- A hand grip let into each side of a rack-mount chiller, so that two people can lift it. 4,000 a year.
- Datum: centre of the opening, on the outer face of the side sheet.
- The sheet is 1.2 mm steel with 0.06 mm of powder on each face. Its opening is 88.4 long x 20.4 high, widened to 95.8 long over the middle 14.4 of its height.
- Room: 20 mm inward from the outer face, where a water tank begins; 10 mm outward to the cabinet post.
- Once the case is closed, the inside of the sheet cannot be reached.
- Load: 340 N upward for one minute, from fingers about 7 mm inside the outer face. This is half of four times the filled weight.
- Dry room air; it touches bare hands.

With no access behind the sheet, the grip has to fix itself from outside. I mould a pocket in ABS with a rim that stops on the sheet and a snap wing at each end.

The pocket is 84 x 16 mm inside and takes four fingertips. It reaches 18 mm inward, 2 mm short of the tank. The edge of its mouth is rounded to 1 mm, as a square one would dig into bare fingers just where they pull.

The lift itself bears on the opening's upper edge. Its offset tries to roll the grip out: 340 x 7 / 20 = 119 N on the two wings together, taking 20 mm from the wings' top to the rim's lower edge.

Each wing is 2 mm thick and 14 mm high, and leans outward so that this pull presses along it. It hooks 1.2 mm behind the sheet. Bending that far over a 13.5 mm length strains the root by 1.5 x 2 x 1.2 / 13.5² = 2%, acceptable once for ABS.

The way in sets where the wing's root stands. With its outer face 47.5 mm from the grip's middle, the opening's edge would meet the wing close to the root. Halfway along, it would be bent 0.54 mm over 6.7 mm: 1.5 x 2 x 0.54 / 6.7² = 3.6%, past the 2.5% or so at which ABS yields. So the root stands closer to the pocket, its outer face 46.5 mm and its inner face 45 mm from the middle. The edge then misses the first 6 mm of the wing, and the strain peaks at 1.5 x 2 x 0.92 / 11.7² = 2%.

The jaw between rim and wing is 1.55 mm, for 1.32 mm of coated sheet. Two slides free the wings in the mould.

CAD program (build123d, mm):

```python
"""Side grip."""

from build123d import *

T = 1.2
GRIP_RIM = (100, 26)
GRIP_BODY = (88, 20)
GRIP_DEEP, GRIP_WALL, GRIP_WINGS, GRIP_CATCH, GRIP_JAW = 18, 2, (95.4, 14), 1.4, T + 0.35  # the jaw takes sheet and powder
CUT = Mode.SUBTRACT


def lifted(places, z):
    return [place * Pos(0, 0, z) for place in places]


def pad(size, z0, z1, at=(Pos(),), r=0, grow=0, taper=0, mode=Mode.ADD):
    """A rectangle with corners of radius r, extruded from z0 to z1."""
    with BuildSketch(*lifted(at, z0)) as sketch:
        w, h = size[0] + grow, size[1] + grow
        RectangleRounded(w, h, r) if r else Rectangle(w, h)
    extrude(sketch.sketch, z1 - z0, taper=taper, mode=mode)


x, root, tip = GRIP_BODY[0] / 2 - 1, GRIP_WINGS[0] / 2 - 1.2, GRIP_WINGS[0] / 2 + GRIP_CATCH  # on the way in, the sheet misses the wing's root
with BuildPart() as grip:
    pad(GRIP_RIM, 0, GRIP_WALL, r=1.5)
    pad(GRIP_BODY, 0, -GRIP_DEEP, r=2.5, taper=1)
    with BuildSketch(Plane.XZ):  # a snap wing at each end, for four times the unit's weight
        Polygon((x, -GRIP_DEEP), (root, -GRIP_DEEP), (tip, -GRIP_JAW), (tip - GRIP_WALL, -GRIP_JAW),
                (root - 1.5, 3 - GRIP_DEEP), (x, 3 - GRIP_DEEP), align=None)
        mirror(about=Plane.YZ)
    extrude(amount=GRIP_WINGS[1] / 2, both=True)
    pad(GRIP_BODY, GRIP_WALL, GRIP_WALL - GRIP_DEEP, r=1, grow=-2 * GRIP_WALL, taper=1, mode=CUT)
    fillet(grip.edges(Select.LAST).group_by(Axis.Z)[0], 0.6)
    fillet(grip.faces().sort_by(Axis.Z)[-1].inner_wires()[0].edges(), 1)  # the mouth's edge, for bare fingers

result = grip.part
```
